Links the left front caster wheel of a robotic mower to its swivel. Datum: the swivel's upright axis at ground level; x points outward, y rearward.

- Swivel: a plain bush of 8.08 mm bore, from z 120 to 145, in which the piece also slides down by 4 mm when the mower is lifted. A 4 mm high collar under the bush takes the load; a 12 mm washer above it limits the drop. Over the washer sit a spacer and a magnet, held by an M4 × 16 screw.
- Wheel: 94 mm across, 46 wide, axle at y 20, z 47, centred on x 0. Its two bearings have 8 mm bores and end at x ±17. A 4 mm collar holds them outside, a washer and M4 × 10 screw inside.
- The mower's floor is at z 114.
- Loads: 40 N upward; 110 N rearward at the axle when the wheel meets a kerb.
- Wet, muddy. 60,000 a year.

One bent bar can be stem, arm and axle at once, since bush and bearings both ask for 8 mm. I bend it from 8 mm stainless 304 bar, which needs no coating that the sliding stem would wear off.

The kerb load decides the strength: with the upward load it gives (110 N × 73 mm + 40 N × 20 mm) / 50.3 mm³ = 176 MPa just under the bush, against a yield of about 210 MPa.

From the stem the bar turns outward at z 102, runs down at x 34 and comes back through the wheel from outside. This leaves 7 mm beside the wheel and 7.5 mm over it. All three bends have a 12 mm radius at the centre line. They end 2 mm below the stem's collar and 1 mm outside the wheel's, so both collars sit on straight bar.

The top ends at z 149, 4 mm above the bush, which gives the drop. The axle ends at x −16.7, 0.3 mm short of the bearing, so that the washer clamps it. Both ends are tapped M4, 11 mm deep.

CAD program (CadQuery, mm):

```python
"""Left caster rod."""

import cadquery as cq

TRAIL = 20
CASTER_R = 47
ROD_D = 8
ROD_BEND = 12
ROD_SIDE = 34
ROD_KNEE = 102
ROD_TOP = 149
HUB_BEARING = 11


def turned(profile):
    """A solid of revolution about an upright axis, from points (radius, z)."""
    return cq.Workplane("XZ").polyline(profile).close().revolve(360, (0, 0, 0), (0, 1, 0))


ROD_END, ROD_THREAD = -HUB_BEARING - 5.7, 11


def tapped_m4(deep):
    return turned([(0, 1), (2, 1), (2, -deep), (1.65, -deep), (1.65, -deep - 3), (0, -deep - 4)])


def rod_path(side):
    return [(0, 0, ROD_TOP), (0, 0, ROD_KNEE), (side * ROD_SIDE, 0, ROD_KNEE), (side * ROD_SIDE, TRAIL, CASTER_R), (side * ROD_END, TRAIL, CASTER_R)]


side = 1

path = rod_path(side)
wire = cq.Wire.makePolygon([cq.Vector(*p) for p in path]).fillet(ROD_BEND)
rod = cq.Workplane("XY", origin=path[0]).circle(ROD_D / 2).sweep(wire)

# M4 in both ends
thread = tapped_m4(ROD_THREAD)
result = (
    rod
    .cut(thread.translate(path[0]))
    .cut(thread.rotate((0, 0, 0), (0, 1, 0), -90 * side).translate(path[-1]))
)
```
